When a robot lifts a goods rack, two pins on its table must find two holes in the rack's underside and keep the rack from sliding. Design the pin.

- Rack hole: 16 mm in diameter. The rack may arrive 4 mm off.
- The rack's weight rests on rubber pads 3 mm thick on the table, never on the pin.
- With the table down, the rack's underside is 31 mm above the table's top face. The pin must pass beneath it.
- Table: 12 mm aluminium with an M8 thread right through. Nothing may stick out below.
- Free space on the table: 14.5 mm from the thread's axis.
- Side force: up to 750 N, about 8 mm above the table.
- The thread also takes a lifting eye bolt, so the pin must come out with an ordinary spanner.
- 600 a year.

A tapered pin catches the hole and a straight one holds it, so this stud has both. It stands 24 mm high, which leaves 7 mm under the waiting rack. Near the tip it is 6 mm across and finds a 16 mm hole that is 5 mm off. The taper widens to 14 mm, 10 mm above the table, and below that the pin is straight, with 1 mm of play on its round sides.

A 28 mm collar spreads the side force over the soft aluminium. It is 2 mm high, 1 mm below the pads' face, so the rack stands on rubber. The M8 shank is 11 mm long and stays inside the table; a relief under the collar lets it seat flat.

Two flats, 12 mm apart, take the spanner. Counted as a 12 mm round, the pin sees 750 × 6 = 4,500 N mm above the collar, or about 27 MPa. C45 bar, turned and blackened, resists wear from the rack's edge.

The model, in CadQuery:

```python
"""Rack stud."""

import cadquery as cq

MAT_T = 3
STUD_BASE = 28
STUD_FLATS = 12
STUD_H = 24

STUD_BASE_H, STUD_THREAD, STUD_PIN = MAT_T - 1, 11, 14  # the collar lies under the pads' face, so the rack stands on rubber
STUD_CONE = [(2, STUD_H), (3, STUD_H - 1), (STUD_PIN / 2, STUD_H - 14), (STUD_PIN / 2, STUD_BASE_H), (STUD_BASE / 2 - 0.5, STUD_BASE_H), (STUD_BASE / 2, STUD_BASE_H - 0.5)]
STUD_RELIEF = [(3.1, 0), (3.1, -2.5)]
STUD_SHANK = [(STUD_BASE / 2, 0), *STUD_RELIEF, (4, -2.5), (4, 0.7 - STUD_THREAD), (3.3, -STUD_THREAD)]  # M8; eye bolts take the studs' places to hoist the robot

stud = (
    cq.Workplane("XZ")
    .polyline([*STUD_CONE, *STUD_SHANK, (0, -STUD_THREAD), (0, STUD_H)])
    .close()
    .revolve(360, (0, 0, 0), (0, 1, 0))
)

# spanner flats
flats = (
    cq.Workplane("XY", origin=(0, 0, STUD_BASE_H))
    .rarray(STUD_FLATS + STUD_PIN, 1, 2, 1)
    .rect(STUD_PIN, STUD_PIN)
    .extrude(STUD_H)
)

result = stud.cut(flats)
```
